Cover of a drone's computer box.
- Datum: middle of the box, on the aircraft's deck, z up.
- The computer's base plate, 174 × 154, stands on rubber with its top at z = 8. The cover moves with it and must not touch the deck.
- Four posts on the base, 8 square and 42 high, at (±75, ±72). The two at +y have an M3 cross thread at mid height, reached from +y.
- Fan, 50 square, hangs under the lid at the centre: bore 47.2, holes at radius 28.3 on the x and y axes. It blows in; 31 W of heat must leave toward +x.
- Cables enter at -x: a bundle between y = -63 and -45, up to z = 28, from a hood on the deck (y = -68 to -40, ending at x = -91), and two supply leads at y = -25, z = 30. They stay connected when the cover lifts.
- 60 a year.

Pockets, vents and cable openings in one thin box suit sintered PA12, which needs no mould. The cover is 180 × 160 × 55 mm with 2 mm walls.

Four pockets, 9 mm square, slip over the posts and rest on their tops. That leaves the lower edge 1 mm above the deck, so the rubber mounts stay free. The rear pockets are offset so that the wall bears directly on its posts, and two M3 screws there hold everything.

Six slots of 11 × 36 mm in the +x wall give about 2,400 mm² of outlet, more than the fan's bore of 1,750 mm². The lid has the fan's opening and four screw holes.

Both cable openings at -x run out through the lower edge, so the cover lifts off over connected cables. A shallow recess, 0.6 mm deep, is let into the lid.

The part in FreeCAD (millimetres):

```python
"""Box cover. It slips over four posts on the base and is held by two screws from behind (+y); its cable openings run out below, so that it lifts off.
The part's z = 0 is its lower edge, 1 mm above the deck. BELLY and the heights built on it, SLOT_Z and POWER_INLET count from the ground."""

import math
import FreeCAD as App
import Part
from FreeCAD import Vector

M3_CLEAR = 3.4
DECK_T, DECK_GAP = 2, 42
BELLY = 376  # underside of the bottom deck
FLOOR = BELLY + DECK_T
CEILING = FLOOR + DECK_GAP
DECK_TOP = CEILING + DECK_T
POST = 8
BOX, BOX_WALL, BOX_CORNER, BOX_EDGE = (180, 160, 55), 2, 8, 4
BOX_Z = DECK_TOP + 1
SLOT_W, SLOT_H, SLOT_PITCH, SLOT_Z, SLOTS = 11, 36, 25, 449, 6
LID_RECESS_AT, LID_RECESS = 56, (36, 102, 0.6)
BOX_MOUNTS, BASE, POCKET_PLAY = (150, 144), (174, 154, 2), 0.5
DAMPER_H = 6
BASE_Z = DECK_TOP + DAMPER_H
BASE_TOP = BASE_Z + BASE[2]
FAN_P = 40
FAN_BORE = 47.2
FAN_R = FAN_P / math.sqrt(2)
HOOD_Y = (-68, -40)
POWER_INLET = (-25, 452)  # y and z of the supply leads in the box's -x wall


def sin(a):
    return math.sin(math.radians(a))


def cos(a):
    return math.cos(math.radians(a))


def turned(a, x, y=0):
    """The point x, y turned by a about the origin."""
    return x * cos(a) - y * sin(a), x * sin(a) + y * cos(a)


def corners(w, h):
    return [(x * w / 2, y * h / 2) for x in (-1, 1) for y in (-1, 1)]


def circle_of(pcd, count, start=0):
    return [turned(start + 360 * k / count, pcd / 2) for k in range(count)]


def block(x0, x1, y0, y1, z0, z1):
    return Part.makeBox(abs(x1 - x0), abs(y1 - y0), abs(z1 - z0), Vector(min(x0, x1), min(y0, y1), min(z0, z1)))


def rounded_block(x0, x1, y0, y1, z0, z1, r, along=Vector(0, 0, 1)):
    """A block with its four edges parallel to along rounded by r."""
    box = block(x0, x1, y0, y1, z0, z1)
    edges = [e for e in box.Edges if e.tangentAt(e.FirstParameter).cross(along).Length < 1e-6]
    return box.makeFillet(r, edges)


def round_top(shape, z, r):
    return shape.makeFillet(r, [e for e in shape.Edges if e.CenterOfMass.z > z - 0.01])


def rod(d, start, end):
    way = Vector(*end) - Vector(*start)
    return Part.makeCylinder(d / 2, way.Length, Vector(*start), way)


def upright(d, spots, z0, z1):
    return [Part.makeCylinder(d / 2, abs(z1 - z0), Vector(x, y, min(z0, z1))) for x, y in spots]


FAN_SPOTS = circle_of(2 * FAN_R, 4)
COVER_SCREWS, COVER_SCREW_Z = (-BOX_MOUNTS[0] / 2, BOX_MOUNTS[0] / 2), BASE_TOP + DECK_GAP / 2

(w, d, h), t = BOX, BOX_WALL
low, pocket = BASE_TOP - BOX_Z, POST + 2 * POCKET_PLAY

cover = round_top(rounded_block(-w / 2, w / 2, -d / 2, d / 2, 0, h, BOX_CORNER), h, BOX_EDGE)
room = rounded_block(-w / 2 + t, w / 2 - t, -d / 2 + t, d / 2 - t, 0, h - t, BOX_CORNER - t)
room = round_top(room, h - t, BOX_EDGE - t)
cover = cover.cut(room)

housings, cuts = [], []
for x, y in corners(*BOX_MOUNTS):  # pockets for the posts
    middle = y - POCKET_PLAY if y > 0 else y  # the rear wall bears on its posts
    housings.append(block(x - pocket / 2 - t, x + pocket / 2 + t, middle - math.copysign(pocket / 2 + t, y), math.copysign(d / 2 - t + 0.5, y), low + 1, h - t + 0.5))
    cuts.append(block(x - pocket / 2, x + pocket / 2, middle - pocket / 2, middle + pocket / 2, low, low + DECK_GAP))
cover = cover.fuse(housings).removeSplitter()
cover = cover.cut(cuts)

cuts = []
for x in COVER_SCREWS:
    cuts.append(rod(M3_CLEAR, (x, BOX_MOUNTS[1] / 2, COVER_SCREW_Z - BOX_Z), (x, d / 2, COVER_SCREW_Z - BOX_Z)))
for k in range(SLOTS):
    y, z = (k - (SLOTS - 1) / 2) * SLOT_PITCH, SLOT_Z - BOX_Z
    cuts.append(rounded_block(w / 2 - t, w / 2, y - SLOT_W / 2, y + SLOT_W / 2, z - SLOT_H / 2, z + SLOT_H / 2, 1, Vector(1, 0, 0)))
cuts.append(rounded_block(LID_RECESS_AT - LID_RECESS[0] / 2, LID_RECESS_AT + LID_RECESS[0] / 2, -LID_RECESS[1] / 2, LID_RECESS[1] / 2, h - LID_RECESS[2], h, 4))
cuts += upright(FAN_BORE, [(0, 0)], h - t, h)
cuts += upright(M3_CLEAR, FAN_SPOTS, h - t, h)
cuts.append(block(-w / 2, -w / 2 + t, HOOD_Y[0] + 5, HOOD_Y[1] - 5, 0, 27))  # data cables, into the hood

x, y, z, r = -w / 2, POWER_INLET[0], POWER_INLET[1] - BOX_Z, 10 / 2
inlet = Part.Wire([
    Part.makePolygon([Vector(x, y + r, z), Vector(x, y + r, 0), Vector(x, y - r, 0), Vector(x, y - r, z)]).Edges[0],
    Part.LineSegment(Vector(x, y + r, 0), Vector(x, y - r, 0)).toShape(),
    Part.LineSegment(Vector(x, y - r, 0), Vector(x, y - r, z)).toShape(),
    Part.Arc(Vector(x, y - r, z), Vector(x, y, z + r), Vector(x, y + r, z)).toShape(),
])
cuts.append(Part.Face(inlet).extrude(Vector(t, 0, 0)))

result = cover.cut(cuts).removeSplitter()
Part.show(result)
```
